Four upright spindles swing the arms that hold a drone's parcel, each through 90 degrees. Measured from the sheet-metal seat under its housing, a flanged plastic bush of 10 mm bore reaches from 1 to 11 mm up, with an 18 mm flange on top; a servo horn 16 x 8.3 mm and 4.5 mm thick faces down with its underside 14.4 mm up; and a 4 mm thick arm must hang with its top 4.6 mm below the seat, passing a 12 mm hole. At full thrust the arm carries 47.5 N up to 50 mm from the axis, and the servo can stall at 3.2 N m but must not carry weight. Yearly need: 400.

The weight has to reach the bush and bypass the servo. So the spindle gets a 16 mm head that rests on the bush's flange, and the horn lies in an open slot in that head. The slot is 8.5 mm wide and 5 mm deep, leaving 0.4 mm under the horn: it can turn the spindle but not lift it.

The shank is 9.95 mm for the 10 mm bore. The arm's 47.5 N x 50 mm = 2.4 N m bends it to less than 30 MPa, so 6061-T6 is ample.

Two flats, 7 mm apart, drive the arm and leave a shoulder 4.6 mm below the seat for it to bear on. The end stops 0.2 mm short of the arm's underside, so a screw and washer in the M4 thread clamp the arm and not the spindle. The piece is turned from bar; slot, flats and thread follow by milling.

The model, in CadQuery:

```python
"""Holder spindle."""

import cadquery as cq

HOLDER_T = 4
HOLDER_DROP = 4.6
SPINDLE_D, SPINDLE_FLATS, SPINDLE_HEAD, HORN_W, HORN_SLOT = 10, 7, (16, 8), 8.3, 5
BUSH_FLANGE = (18, 1)
HOUSING_BOSS = (18, 10)
PITCH = {3: 0.5, 4: 0.7, 5: 0.8}


def tapped(d, depth):
    thread = cq.Workplane("XY").circle(d / 2).extrude(depth)
    core = cq.Workplane("XY").circle((d - PITCH[d]) / 2).extrude(depth + 3 * PITCH[d])
    return thread.union(core)


SPINDLE_NECK = HOUSING_BOSS[1] + BUSH_FLANGE[1]
SPINDLE_TOP, SPINDLE_END = SPINDLE_NECK + SPINDLE_HEAD[1], 0.2 - HOLDER_DROP - HOLDER_T
SPINDLE_OUT = [(SPINDLE_D / 2 - 0.4, SPINDLE_END), (SPINDLE_D / 2 - 0.025, SPINDLE_END + 0.4), (SPINDLE_D / 2 - 0.025, SPINDLE_NECK), (SPINDLE_HEAD[0] / 2, SPINDLE_NECK),
               (SPINDLE_HEAD[0] / 2, SPINDLE_TOP - 0.4), (SPINDLE_HEAD[0] / 2 - 0.4, SPINDLE_TOP)]


def make_holder_spindle():
    """Its head hangs on the bush and so carries the carton; the servo's horn only turns it by the slot."""
    spindle = (
        cq.Workplane("XZ")
        .polyline([(0, SPINDLE_END), *SPINDLE_OUT, (0, SPINDLE_TOP)])
        .close()
        .revolve(360, (0, 0, 0), (0, 1, 0))
    )
    slot = (
        cq.Workplane("XY", origin=(0, 0, SPINDLE_TOP - HORN_SLOT))
        .box(2 * SPINDLE_HEAD[0], HORN_W + 0.2, HORN_SLOT, centered=(True, True, False))
    )
    flats = (
        cq.Workplane("XY", origin=(0, 0, -HOLDER_DROP - HOLDER_T))
        .pushPoints([(0, s * (SPINDLE_FLATS / 2 + 2)) for s in (-1, 1)])
        .box(2 * SPINDLE_D, 4, HOLDER_T, centered=(True, True, False))
    )
    return spindle.cut(slot).cut(flats).cut(tapped(4, 9).translate((0, 0, SPINDLE_END)))


result = make_holder_spindle()
```
